A gantry's carriage runs along this 2,276 mm beam, pulled by a 50 mm wide toothed belt. Heights are from the belt pulleys' axis. The belt's back runs at +33 and returns at -33; it is 4.6 mm thick with its teeth. The carriage's underside is at +33, and its belt clamp, 72 mm wide, hangs down to +18.4, with the ends of its M5 screws at +18, 30.5 mm either side of the middle. Its rollers run on 10 mm rods lying along both flanks, 40.5 mm from the middle at +2. One pair of rollers presses with up to 2.2 kN. The beam rests at -59 on five supports at 510 mm pitch, where lugs reach 4.5 mm into its flanks between -47 and -42. End plates are held by four M6 screws at ±18 across, +8 and -15. One flank takes a switch on two M4 screws at -37, 39 and 65 mm from one end. Eighty a year.

Rod seats, belt ways and lug grooves all run the full length, so the section is extruded in 6063-T6 and sawn. It is 86 mm wide and 90 high.

The top channel is 74 mm wide with its floor at +16.5, which leaves the belt clamp 1 mm each side and 1.9 below, 1.5 under its screws' ends, or 0.9 over the screw ports. The belt returns in a closed chamber, 62 mm wide and 10 high, out of the dust. Chambers above and below it save metal.

Each rod lies in a 10.2 mm round groove that holds it by more than half, and the rollers press it onto the groove's floor. Lug grooves 5 mm deep and 6 high leave the noses 0.5 mm in depth and 1 mm above.

With 2.2 kN between two supports, the moment is 2,200 x 0.51 / 4 = 280 N m. Over a section modulus of about 38 cm³ that is 7 MPa. Four ports run through the section with a 5 mm core, so the ends need only M6 tapping, 21 mm deep.

CAD program (CadQuery, mm):

```python
"""X profile."""

import math
import cadquery as cq

X_HOUSING = (98, 122, 96)
X_STRIKE_T = 8
PORTS = [(y, z) for y in (-18, 18) for z in (8, -15)]
X_SPAN = 2390
X_HALF, X_UNDER, PROFILE_TOP, X_ROD_Z = 43, 59, 31, 2
CHANNEL, CHANNEL_FLOOR, RETURN_WAY, WALL = 37, 16.5, (-36, -26), 3.5
ROD_D, ROD_SUNK, ROD_PLAY = 10, 2.5, 0.2
LUG_NOSE = (4.5, 12, 17)
SWITCH_PITCH = 26
X_SWITCH = (52, -37)


def both(half):
    return (-half, half)


X_START = X_HOUSING[0] / 2 + X_STRIKE_T
X_PROFILE_L = X_SPAN - 2 * X_START
CORE = 31  # half width of the middle chambers


def rounded_bar(low, high, width):
    return (
        cq.Workplane("YZ")
        .moveTo(0, (low + high) / 2)
        .rect(2 * width, high - low)
        .extrude(X_PROFILE_L)
        .edges("|X")
        .fillet(1.5)
    )


def module_profile(half, under, rod_z):
    profile = rounded_bar(-under, PROFILE_TOP, half)
    for low, high, width in (
        (CHANNEL_FLOOR, 2 * PROFILE_TOP, CHANNEL),
        (RETURN_WAY[1] + WALL, CHANNEL_FLOOR - WALL, CORE),
        (*RETURN_WAY, CORE),
        (WALL - under, RETURN_WAY[0] - WALL, CORE),
    ):
        profile = profile.cut(rounded_bar(low, high, width))
    return (
        profile
        .pushPoints([(y, z + math.copysign(2, z)) for y, z in PORTS])
        .slot2D(15, 11, 90)
        .extrude(X_PROFILE_L)
        .pushPoints(PORTS)
        .circle(2.5)
        .cutBlind(X_PROFILE_L)
        # the rollers' preload seats each rod on its groove's floor
        .pushPoints([(y, rod_z) for y in both(half - ROD_SUNK + ROD_PLAY / 2)])
        .circle((ROD_D + ROD_PLAY) / 2)
        .cutBlind(X_PROFILE_L)
    )


def switch_screws(at):
    return [(at[0] + x, at[1]) for x in both(SWITCH_PITCH / 2)]


result = (
    module_profile(X_HALF, X_UNDER, X_ROD_Z)
    # for the lugs
    .pushPoints([(y, sum(LUG_NOSE[1:]) / 2 + 0.5 - X_UNDER) for y in both(X_HALF)])
    .rect(2 * LUG_NOSE[0] + 1, LUG_NOSE[2] - LUG_NOSE[1] + 1)
    .cutBlind(X_PROFILE_L)
    .pushPoints([(y, -16) for y in both(X_HALF)])
    .rect(8, 6)
    .cutBlind(X_PROFILE_L)
    .pushPoints(PORTS)
    .circle(6 / 2)
    .cutBlind(21)
    .copyWorkplane(cq.Workplane("YZ", origin=(X_PROFILE_L, 0, 0)))
    .pushPoints(PORTS)
    .circle(6 / 2)
    .cutBlind(-21)
    .copyWorkplane(cq.Workplane("XZ", origin=(0, X_HALF, 0)))
    .pushPoints(switch_screws(X_SWITCH))
    .circle(4 / 2)
    .cutBlind(X_HALF - CORE)
)
```
